Inside the phenolic knob of a hand fuel pump, this insert joins the plastic to the metal plunger. Its datum is the 9.94 mm shoulder of the plunger on which it bears, from which an M8 x 1 stud rises 11 mm; the knob is moulded round the insert from 1.5 mm upward, with an 18.5 mm hub up to 17.5 mm, and ends 28.5 mm from the datum, and a spring with an 11.8 mm bore rests on the hub's end and needs centring. The joint carries 250 N of push or pull, 3 N m of twist and 150 N sideways 26 mm from the datum, and no resin may reach the thread; 10,000 a year.

Phenolic would not hold an M8 thread under these loads for long, so the thread is cut in C360 brass, turned from bar.

The first 1.5 mm is a collar of 11.5 mm. It stands out of the hub, bears on the plunger's shoulder and centres the spring with 0.15 mm to spare all round. Above it an 11 mm body runs 16 mm into the knob and is knurled against the twist. A groove 10 mm in diameter and 2 mm wide locks it lengthwise: its 16.5 mm² side carries 250 N at 15 MPa.

The hole is bored 16 mm deep from the collar with a flat bottom and tapped for 14.5 mm, more than the stud needs. It stays blind, with 1.5 mm of brass at the end, so resin cannot enter from the knob's side. The thread's mouth is lightly chamfered. The thread is glued on the stud, because the turn to the left that unlocks the pump could otherwise unscrew the knob.

The part in CadQuery (millimetres):

```python
"""Knob insert. z = 0 is the hub's end, 1.5 mm above the plunger's shoulder."""

import cadquery as cq

INSERT_D, INSERT_L, INSERT_NECK_D, INSERT_NECK = 11, 16, 10, (6, 8)  # knurled
INSERT_RIM_D, INSERT_RIM_L = 11.5, 1.5  # the insert's collar, which centres the lock spring
STUD_D = 8
STUD_PITCH = 1
INSERT_TAP_L, INSERT_HOLE_L, SHOULDER_EDGE = 14.5, 16, 0.1
EDGE = 0.3


def half_section(*corners):
    """The sketch of a round piece, from corners (diameter, z)."""
    return cq.Workplane("XZ").polyline([(d / 2, z) for d, z in corners]).close()


def insert_outline():
    low, high = INSERT_NECK
    return [(0, -INSERT_RIM_L), (INSERT_RIM_D - 2 * EDGE, -INSERT_RIM_L), (INSERT_RIM_D, EDGE - INSERT_RIM_L),
            (INSERT_RIM_D, 0), (INSERT_D, 0), (INSERT_D, low), (INSERT_NECK_D, low), (INSERT_NECK_D, high),
            (INSERT_D, high), (INSERT_D, INSERT_L - EDGE), (INSERT_D - 2 * EDGE, INSERT_L), (0, INSERT_L)]


insert = (
    half_section(*insert_outline())
    .revolve(360, (0, 0, 0), (0, 1, 0))
    .faces("<Z").workplane()
    .hole(STUD_D, INSERT_TAP_L)
    .faces("<Z").workplane()
    .hole(STUD_D - STUD_PITCH, INSERT_HOLE_L)
    .faces("<Z").edges(cq.selectors.RadiusNthSelector(0))
    .chamfer(SHOULDER_EDGE)
)

result = insert
```
